Three motor phases and earth enter a servo motor through this socket, 100,000 a year, at up to 400 V between phases, where IEC 60664-1 asks for 4.0 mm of creepage. Heights count from the motor's axis: the housing has a 13.8 x 4.6 mm slot with 1 mm corners and its outer face at 19.8 mm, and a circuit board's edge lies at 13.4 mm, with lands at 3.2 mm pitch for straight blades 0.8 x 0.46 mm, centred 0.3 mm forward of the slot's middle, toward the motor's front. After soldering, the board, the blades' tails and the socket's underside round them are cast in epoxy resin. The blades widen to 1.3 mm between 13.7 and 14.3 mm and end at 17 mm, the earth's at 17.8 mm; the cable's plug will be tooled to suit, but must not make contact when reversed, and the housing must stay watertight.

Blades 3.2 mm apart in one open well would have only 2.4 mm of floor between them. So each gets a cell of its own, 2.4 x 2.8 mm and 3.9 mm deep, with 0.8 mm barriers up to the rim. The surface path becomes 2 x (0.77 + 3.9) + 0.8 = 10.1 mm. With gaps under 1 mm taken as bridged, 4.6 mm is left at the worst pair. Under the floor the tails are only 2.4 mm apart, but there the resin leaves no open surface between them.

The earth cell has two corners cut off by 0.9 mm. A reversed plug stops there at the rim, 0.7 mm above the nearest blade.

The outside is 13.7 x 4.5 mm, so the housing's slot locates it and a bond seals it. The rim, at 18.5 mm, stays below the outer face. PBT-GF30 V0 is moulded round the blades. They stand along the mould's pull, and the 1.2 mm floor grips their wide part.

The model, in CadQuery:

```python
"""Power socket. Origin: on the axis, under the middle of the frame's slot, into which it is bonded from outside. It is moulded round its straight contacts."""

from math import radians, tan
import cadquery as cq

SLOT_W, SLOT_L, SLOT_R, SLOT_AT = 13.8, 4.6, 1, 47.3  # locates the power socket
LEAD_IN = 0.3
CONTACT_PITCH, POWER_CONTACTS, CONTACT_AT = 3.2, 4, 47
POWER_PLAY, POWER_BASE, POWER_FLOOR, POWER_TOP = 0.1, 13.4, 1.2, 18.5
POWER_CELL_L, POWER_CELL_R, POWER_BARRIER_T = 2.8, 0.3, 0.8  # each blade has a cell of its own, with barriers against creepage from floor to rim
POWER_KEY = 0.9  # the earth cell's rear corners are bevelled: they stop a reversed plug 0.7 above the nearest contact
CONTACT_T, CONTACT_W, CONTACT_TAIL, CONTACT_ANCHOR_W, CONTACT_ANCHOR_L = 0.46, 0.8, 2.1, 1.3, 0.6
PHASE_TIP, EARTH_TIP = 17, 17.8  # earth makes first and breaks last
PLASTIC_DRAFT = 1
POWER_CELL_W = CONTACT_PITCH - POWER_BARRIER_T


def taper(length, angle):
    return length * tan(radians(angle))


def row(count, pitch):
    return [(k - (count - 1) / 2) * pitch for k in range(count)]


CONTACT_XS = row(POWER_CONTACTS, CONTACT_PITCH)
UPRIGHT = cq.Plane(origin=(0, 0, 0), xDir=(-1, 0, 0), normal=(0, 1, 0))  # its z points up, its y to the rear


def power_cell_section(x, height):
    """The cell round the blade at x, which takes one sleeve of the plug; the earth's is keyed."""
    lean = taper(POWER_TOP - height, PLASTIC_DRAFT / 2)
    sketch = cq.Sketch().rect(POWER_CELL_W - 2 * lean, POWER_CELL_L - 2 * lean)
    if x == CONTACT_XS[-1]:
        sketch = sketch.vertices(">Y").chamfer(POWER_KEY).reset()
    sketch = sketch.vertices().fillet(POWER_CELL_R).reset()
    return sketch.moved(cq.Location(cq.Vector(-x, 0, height)))


def power_cell(x):
    sections = [power_cell_section(x, height) for height in (POWER_BASE + POWER_FLOOR, POWER_TOP)]
    return cq.Workplane(UPRIGHT).placeSketch(*sections).loft(ruled=True)


def power_socket_outside():
    section = cq.Sketch().rect(SLOT_W - POWER_PLAY, SLOT_L - POWER_PLAY).vertices().fillet(SLOT_R).reset()
    return (
        cq.Workplane(UPRIGHT)
        .workplane(offset=POWER_BASE)
        .placeSketch(section)
        .extrude(POWER_TOP - POWER_BASE, taper=PLASTIC_DRAFT / 2)
        .faces("<Y")
        .edges()
        .chamfer(LEAD_IN)
    )


def contact_outline(tip):
    """A blade's blank, from the socket's underside: a tail for the board's pad, an anchor in the floor, a pointed tip."""
    half, anchor, point, top = CONTACT_W / 2, CONTACT_ANCHOR_W / 2, CONTACT_W / 4, tip - POWER_BASE
    low, high = (POWER_FLOOR / 2 + y for y in row(2, CONTACT_ANCHOR_L))
    side = [(half - point, -CONTACT_TAIL), (half, 2 * point - CONTACT_TAIL), (half, low - point), (anchor, low), (anchor, high), (half, high + point), (half, top - 2 * point), (half - point, top)]
    return [*side, *((-x, y) for x, y in reversed(side))]


def make_blade(tip):
    """Origin: the middle of its section in the socket's underside."""
    return cq.Workplane("XY").polyline(contact_outline(tip)).close().extrude(CONTACT_T / 2, both=True)


def power_contacts():
    """U, V, W and earth, as they stand in the power socket."""
    tips = [PHASE_TIP] * (POWER_CONTACTS - 1) + [EARTH_TIP]
    return [make_blade(tip).translate((x, POWER_BASE, CONTACT_AT - SLOT_AT)) for x, tip in zip(CONTACT_XS, tips)]


part = power_socket_outside()
for x in CONTACT_XS:
    part = part.cut(power_cell(x))
for contact in power_contacts():
    part = part.cut(contact)

result = part
```
